A 3 kg door turns on two pins, and the lower one also feeds nitrogen at 1 bar into the door. Heights are from the top face of the fixed hinge block.

Below, going down: an M8 thread to −12.7 mm, a washer of 5.3 mm bore, an O-ring gland 7.5 mm across from −13.7 to −15.8 mm, then a 5.3 mm gas bore to −28 mm. The O-ring is 5 × 1.5 mm.

Above: a jam nut 4 mm high, then the door's edge at 4.5 mm. The door has an 8 mm socket that ends at 24.5 mm, where a 4 mm gas duct goes on. An O-ring of 5.5 × 1.5 mm is to seal the pin in this socket.

The door rests on the pin, and its height must be adjustable upward by at least 0.3 mm. Its weight also pushes the pin sideways with about 17 N. Wet cleanroom, 300 a year.

Gas has to pass from block to door without touching a thread, so the pin is a tube with a seal at each end: 43.5 mm of turned 304 with a 3 mm bore.

The upper part is 7.92 mm across, to turn in the 8 mm socket. Its O-ring groove has a 5.6 mm floor, which squeezes the 1.5 mm cord to 1.2 mm and leaves a 1.3 mm wall round the bore. Below the M8 thread a plain 5.1 mm tail runs through the block's O-ring, again with 1.2 mm for the cord. Its end tapers at 20° so that it doesn't cut the ring.

The door stands on the pin's tip. Screwing the pin out lifts the door, and the tail stays full size in the gland for 1.7 mm of lift. A slot in the top takes a screwdriver.

Strength is no issue: 17 N at 14.5 mm bends the bored thread core with about 10 MPa.

CAD program (CadQuery, mm):

```python
"""Lower hinge pin. The door stands on its tip: screwing it in or out sets the door's height. Hollow, with an O-ring groove above and a plain tail for the block's O-ring below"""

import cadquery as cq
from math import radians, tan

NUT_GAP = 4.5
PIN_D, PIN_THREAD, PIN_SOCKET = 8, 19, 20
PIN_GROOVE = (5.6, 2)
PIN_SLOT = (1.2, 2)
PIN_BORE = 3
PIN_TAIL = (5.1, 10.5)
LEAD_ANGLE = 20
TAIL_LEAD = 1.5


def half_section(*corners):
    """The section (r, z) of a turned piece."""
    return cq.Workplane("XZ").polyline(corners).close()


def driver_slot(top):
    return cq.Workplane("XY", origin=(0, 0, top)).rect(PIN_SLOT[0], 2 * PIN_D).extrude(-PIN_SLOT[1])


r, top, threaded, bore, floor = PIN_D / 2 - 0.04, NUT_GAP + PIN_SOCKET, NUT_GAP - 0.2, PIN_BORE / 2, PIN_GROOVE[0] / 2
low, high = [NUT_GAP + (PIN_SOCKET + s * PIN_GROOVE[1]) / 2 for s in (-1, 1)]
tail, shoulder = PIN_TAIL[0] / 2, -PIN_TAIL[1]
pin = (
    half_section((bore, -PIN_THREAD), (tail - TAIL_LEAD * tan(radians(LEAD_ANGLE)), -PIN_THREAD), (tail, TAIL_LEAD - PIN_THREAD), (tail, shoulder),
                 (3.2, shoulder), (PIN_D / 2, shoulder + 0.8), (PIN_D / 2, threaded), (r, threaded), (r, low),
                 (floor, low), (floor, high), (r, high), (r, top - 1), (r - 0.6, top), (bore, top))
    .revolve(360, (0, 0, 0), (0, 1, 0))
    .cut(driver_slot(top))
)

result = pin
```
